Background: a small motor under a glider's wing has its brush end and two leads facing aft, open to grass and fingers. A cover must guard them, steady the motor's end and let the leads out.

Datum: the rear face of the motor's holder, on the motor axis.

1. The can is 7 mm in diameter and ends 0.5 mm behind the datum.
2. The holder offers a bore 9.3 mm in diameter, but only over the upper quarter of the circle. A key 1.9 mm wide lies at its top.
3. Two 1 mm leads, side by side and 2 mm wide together, turn straight up 6 mm behind the datum.
4. The wing's underside is 5.8 mm above the axis.
5. It must come off again to change the motor.
6. It sits in the slipstream and gets knocks on landing.
7. Production is 200,000 a year.

The leads are already soldered to the motor when the cover goes on, so a closed hole would mean threading them. I cut a slot in the top, open at the front and ending 7.5 mm behind the datum. The cover slides on past the leads. The slot is 2.2 mm wide at its closed end, enough for the pair, and widens forward by the draft. At the spigot it fits over the holder's key, which keeps it facing up.

The part is injection moulded in ABS. The spigot is 3 mm long and 0.03 mm smaller in radius than the holder's bore, which leaves room for a dab of glue that can be parted later. Its own bore has 0.05 mm of radial room round the can and centres it. A shoulder 0.1 mm behind the can stops it from backing out.

Outside, a cone 10.2 mm in diameter tapers to a rounded end over 10 mm. It stays 0.7 mm below the wing.

The part in FreeCAD (millimetres):

```python
"""Motor cover."""

import math

import FreeCAD as App
import Part
from FreeCAD import Vector

PLASTIC_DRAFT = 0.6
MOTOR_D = 7
MOTOR_LENGTH = 20
HOLDER_D = 11.3
HOLDER_LENGTH = 20
LIP = 0.5
HOLDER_WALL = 1
COVER_D, COVER_LENGTH, SPIGOT, GLUE_GAP, LEAD_SLOT, LEAD_SLOT_END = 10.2, 10, 3, 0.03, 2.4, 7.5
COVER_BORE = HOLDER_D / 2 - HOLDER_WALL


def cover_bore():
    """The cover's inside: it centres the motor's end and stops it on a shoulder."""
    can, end = MOTOR_D / 2 + 0.05, LIP + MOTOR_LENGTH - HOLDER_LENGTH
    points = [(0, -SPIGOT), (can + 0.3, -SPIGOT), (can + 0.03, 0.3 - SPIGOT), (can, end + 0.1), (can - 0.5, end + 0.1),
              (can - 0.65, COVER_LENGTH * 0.55), (1.1, COVER_LENGTH - 1.4), (0, COVER_LENGTH - 1.1)]
    profile = Part.makePolygon([Vector(x, y, 0) for x, y in points + points[:1]])
    return Part.Face(profile).revolve(Vector(0, 0, 0), Vector(0, 1, 0), 360)


def lead_slot():
    length = LEAD_SLOT_END + SPIGOT + 1
    half = (LEAD_SLOT - 0.2) / 2

    def section(y, grow):
        x, low, high = half + grow, -grow, HOLDER_D + grow
        return Part.makePolygon([Vector(-x, y, low), Vector(x, y, low), Vector(x, y, high), Vector(-x, y, high),
                                 Vector(-x, y, low)])

    grow = length * math.tan(math.radians(PLASTIC_DRAFT))
    return Part.makeLoft([section(LEAD_SLOT_END, 0), section(LEAD_SLOT_END - length, grow)], True, True)


def cover_outside():
    spigot = COVER_BORE - GLUE_GAP
    points = [(0, COVER_LENGTH), (0, -SPIGOT), (spigot - 0.35, -SPIGOT), (spigot - 0.05, 0.3 - SPIGOT), (spigot, 0), (COVER_D / 2, 0)]
    poles = [(COVER_D / 2, 0), (COVER_D / 2 - 1.3, COVER_LENGTH * 0.4), (3.3, COVER_LENGTH), (0, COVER_LENGTH)]
    outline = Part.makePolygon([Vector(x, y, 0) for x, y in points])
    curve = Part.BezierCurve()
    curve.setPoles([Vector(x, y, 0) for x, y in poles])
    profile = Part.Wire(outline.Edges + [curve.toShape()])
    return Part.Face(profile).revolve(Vector(0, 0, 0), Vector(0, 1, 0), 360)


cover = cover_outside()
cover = cover.cut(cover_bore())
cover = cover.cut(lead_slot())

result = cover
Part.show(result)
```
